A stepper motor has to hang on the end of a slide's base, in line with the screw, and this plate carries it. Heights are from the mounting surface, widths from the centreline. The base's end is 40 mm wide and 20 high, with M6 threads at y = ±10, z = 10 and 3 mm dowels at y = ±17.5, z = 17.5. The motor's axis is at z = 53; it has a 56.4 mm square flange 5 mm thick, a pilot 38.1 mm in diameter and 1.6 high, and four M4 screws on a 47.14 mm square, put in from the motor's side. A 25 mm shaft coupling reaches 4.5 mm into the plate from the base's side. The plate bears the motor's 0.7 kg and 1.2 N m, but no screw thrust. Yearly need: 1,000.

With no thrust to carry, the plate is shaped by its interfaces. It is milled from 6061-T6 flat bar, 10 mm thick, and black anodised. At 57 mm wide and with its top at 81.5 mm, it just backs the motor's flange.

One 38.2 mm bore runs through. It centres the pilot with 0.1 mm of play and leaves 6.6 mm all round the coupling. The four M4 holes are tapped through, so the screws go in from the motor's side without nuts; M4 x 12 screws leave 7 mm of thread in the plate.

The M6 heads are sunk 6.2 mm, flush under the motor side, with 3.8 mm of plate beneath them. Bore and dowel holes are cut in one clamping, which puts the motor on the screw's axis, within the pilot's play, without adjustment. The lower edge stands 0.5 mm clear of the mounting surface.

The model, in CadQuery:

```python
"""Motor plate. The face at z = 0 lies on the base's end.

x runs across and y up from the mounting surface: they are the brief's y and z.
"""

import math
import cadquery as cq

AXIS_Z = 53  # screw above the underside of the base
CORNER = 1  # chamfer on the two upper corners
LEAD_IN = 0.5
MOUTH = 0.3  # lead-in of the small bores
DRILL_POINT = 140
CLEAR = {3: 3.4, 4: 4.5, 5: 5.5, 6: 6.4}
DOWEL_DEPTH = 4.5
PLATE_DOWEL_D = 3
BASE_W = 40
BASE_H = 20
SLOT_Y = 10
END_CBORE_D = 11
END_CBORE_DEPTH = 6.2
DOWEL_INSET = 2.5  # of the dowels from the base's upper corners
PLATE_LIFT = 0.5  # keeps the plate off the face that the base is bolted to
MOTOR_PLATE_W, MOTOR_PLATE_T, PILOT_BORE = 57, 10, 38.2
BOLT_SQUARE = 47.14
MOTOR_PLATE_H = AXIS_Z + MOTOR_PLATE_W / 2

CORES = [(-SLOT_Y, BASE_H / 2), (SLOT_Y, BASE_H / 2)]
PLATE_DOWELS = [(s * (BASE_W / 2 - DOWEL_INSET), BASE_H - DOWEL_INSET) for s in (-1, 1)]


def point_of(d):
    """Height of a drill's point."""
    return d / 2 / math.tan(math.radians(DRILL_POINT / 2))


def dowel_hole(d):
    """The room that a dowel's hole takes, up from z = 0."""
    return (
        cq.Workplane("XZ")
        .polyline([
            (0, 0),
            (d / 2 + MOUTH, 0),
            (d / 2, MOUTH),
            (d / 2, DOWEL_DEPTH),
            (0, DOWEL_DEPTH + point_of(d)),
        ])
        .close()
        .revolve(360, (0, 0), (0, 1))
    )


def plate_outline(width, height, bottom=0):
    """A plate's corners, clockwise, with the two upper ones chamfered."""
    w = width / 2
    return [(-w, bottom), (-w, height - CORNER), (CORNER - w, height), (w - CORNER, height), (w, height - CORNER), (w, bottom)]


plate = (
    cq.Workplane("XY")
    .polyline(plate_outline(MOTOR_PLATE_W, MOTOR_PLATE_H, PLATE_LIFT))
    .close()
    .extrude(MOTOR_PLATE_T)
)

# NEMA 23 pilot and bolt square
plate = (
    plate.faces(">Z").workplane(origin=(0, AXIS_Z, MOTOR_PLATE_T))
    .hole(PILOT_BORE)
    .faces(">Z").edges("%CIRCLE").chamfer(LEAD_IN)
)
plate = (
    plate.faces(">Z").workplane(origin=(0, AXIS_Z, MOTOR_PLATE_T))
    .rarray(BOLT_SQUARE, BOLT_SQUARE, 2, 2)
    .hole(4)
)

plate = (
    plate.faces(">Z").workplane(origin=(0, 0, MOTOR_PLATE_T))
    .pushPoints(CORES)
    .cboreHole(CLEAR[6], END_CBORE_D, END_CBORE_DEPTH)
)
for x, y in PLATE_DOWELS:
    plate = plate.cut(dowel_hole(PLATE_DOWEL_D).translate((x, y, 0)))

result = plate
```
